This door closes the battery pocket in a mower's floor. Datum: lawn under the drive axle's middle, y forward, z up.

The floor is at z 60. The pocket opens there, about 39 x 79 mm, centred at y 30. The pack rests on your part at z 61.5, weighs 0.28 kg and is pressed down by a foam pad. A foam gasket, 1.5 mm thick, runs round the pocket between 40 x 80 and 48 x 88 mm; press it to 1 mm, no more. Six 2.9 mm screws go up at x ±29 and y -11, 30 and 71.

A comb on the floor keeps feet from the blades: teeth 2.8 mm thick at the root, every 15 mm across, from y 36 to 62, tips at z 30. It stops at x ±45, so your part has to carry the missing teeth. Hosed, dragged over grass, opened by owners. 40,000 a year.

Plate, pack rests and comb teeth in one piece call for a moulding, and ABS is tough enough for teeth that meet roots.

The plate is 68 x 94 mm and 2.5 mm thick. Round each screw a pad stands 1 mm proud and meets the floor, so an owner can tighten hard and the gasket still keeps its 1 mm. Foam and pad push the plate outward all the time. Two long ribs and four cross ribs, 4 mm deep on the outside, keep it from bowing between the screws.

On the inner side a low frame fits the pocket's mouth and finds the place for the door. Two bars across it carry the pack at z 61.5.

Five teeth, at x 0, ±15 and ±30, close the gap in the comb at the same pitch and thickness. Their ends slope and are rounded at the tips, so they ride over the grass. Everything draws straight up and down.

The part in build123d (millimetres):

```python
"""Battery hatch."""

import math
from build123d import *

DRAFT = 1
BAY_Z = 60
COMB_Y, COMB_Z, COMB_PITCH, COMB_T, COMB_TEETH = (36, 62), 30, 15, 2.8, 13
SQUEEZED = 1
PACK_Z = 61.5
POCKET = (0, 30, 37, 77)
HATCH = (68, 94)
HATCH_SCREWS = [(29, POCKET[1] + y) for y in (-41, 0, 41)]


def paired(points):
    """Places on the right and on the left."""
    return [(side * p[0], *p[1:]) for p in points for side in (1, -1)]


def outward(points, closed=True):
    """For each corner of an anticlockwise outline, the way that moves its sides out by 1."""
    flat, n = [Vector(p[0], p[1]) for p in points], len(points)
    sides = [(flat[(i + 1) % n] - flat[i]).normalized().cross(Vector(0, 0, 1)) for i in range(n if closed else n - 1)]
    pairs = zip([sides[-1 if closed else 0], *sides], sides if closed else [*sides, sides[-1]])
    return [(a + b) / (1 + a.dot(b)) for a, b in pairs]


def outline(corners, z=0.0, grow=0.0):
    """A closed wire through corners (x, y, radius) at height z, moved out by grow."""
    if sum(a[0] * b[1] - a[1] * b[0] for a, b in zip(corners, [*corners[1:], corners[0]])) < 0:
        corners = corners[::-1]
    spots, n, runs = [Vector(c[0], c[1], z) + way * grow for c, way in zip(corners, outward(corners))], len(corners), []
    for i, (c, p) in enumerate(zip(corners, spots)):
        a, b = (spots[i - 1] - p).normalized(), (spots[(i + 1) % n] - p).normalized()
        if len(c) < 3 or not c[2]:
            runs.append([p])
            continue
        r, half = max(c[2] + (grow if a.cross(b).Z < 0 else -grow), 0.3), math.acos(a.dot(b)) / 2
        runs.append([p + a * (r / math.tan(half)), p + (a + b).normalized() * (r / math.sin(half) - r), p + b * (r / math.tan(half))])
    edges = []
    for run, after in zip(runs, [*runs[1:], runs[0]]):
        edges += [Edge.make_three_point_arc(*run)] if len(run) == 3 else []
        edges += [Edge.make_line(run[-1], after[0])] if (run[-1] - after[0]).length > 1e-5 else []
    return Wire(edges)


def tiers(corners, levels, at=Plane.XY):
    """A solid of one outline, through levels (z, grow)."""
    return Solid.make_loft([at * outline(corners, z, grow) for z, grow in levels], ruled=True)


def lean(height, draft=DRAFT):
    return abs(height) * math.tan(math.radians(draft))


def block(corners, z0, z1, draft=DRAFT, grow=0.0, at=Plane.XY):
    """The outline at z0, drawn to z1 with draft; a negative draft widens it."""
    return tiers(corners, [(z0, grow), (z1, grow - lean(z1 - z0, draft))], at)


def oblong(x, y, wide, long, radius=0):
    return [(x + a * wide / 2, y + b * long / 2, radius) for a, b in ((1, -1), (1, 1), (-1, 1), (-1, -1))]


def peg(x, y, d, z0, z1, draft=DRAFT, at=Plane.XY):
    """A round boss or core pin of diameter d at z0, drawn to z1 with draft."""
    foot = Plane((x, y, z0), x_dir=(1, 0, 0), z_dir=(0, 0, z1 - z0))
    return at * (Solid.make_cone(d / 2, d / 2 - lean(z1 - z0, draft), abs(z1 - z0), foot) if draft else Solid.make_cylinder(d / 2, abs(z1 - z0), foot))


def frame(corners, z0, z1, wide, draft=DRAFT, grow=0.0):
    """A rib of that width at z0 inside the outline, thinner toward z1."""
    return block(corners, z0, z1, draft, grow) - block(corners, z0, z1, -draft, grow - wide)


SIDE = Plane.YZ  # its x is Y, its y is Z, and it faces +X


def comb(on_hatch, root):
    """The comb's teeth on the hatch, or those on the chassis beside it."""
    back, front = COMB_Y
    side = [(back, root), (back + 6, COMB_Z, 5), (front - 6, COMB_Z, 5), (front, root)]
    places = [x for k in range(COMB_TEETH) if (abs(x := COMB_PITCH * (k - COMB_TEETH // 2)) < HATCH[0] / 2) == on_hatch]
    return [block(side, x - 2, x + 2, 0, at=SIDE) & block(oblong(x, (back + front) / 2, COMB_T, 40), root, COMB_Z - 1, 0.6) for x in places]


top = BAY_Z - SQUEEZED
with BuildPart() as hatch:
    add(block(oblong(0, POCKET[1], *HATCH, 6), top, top - 2.5, 3))
    add(frame(oblong(*POCKET, 4), top, PACK_Z, 2, 2, 0.7))  # spigot
    add([block(oblong(0, POCKET[1] + y, POCKET[2], 1.8), top, PACK_Z) for y in (-20, 20)])
    add([block(oblong(x, POCKET[1], 1.8, 90), top - 2, top - 6.5, 2) for x in (22, -22)])  # ribs bear the push of gasket and pad
    add([block(oblong(0, POCKET[1] + y, 44, 1.8), top - 2, top - 6.5, 2) for y in (-41, -14, 14, 41)])
    add(comb(True, top - 2))
    add([peg(x, y, 6.4, top, BAY_Z) for x, y in paired(HATCH_SCREWS)])
    add([peg(x, y, 3.3, top - 2.5, BAY_Z) for x, y in paired(HATCH_SCREWS)], mode=Mode.SUBTRACT)

result = hatch.part
```
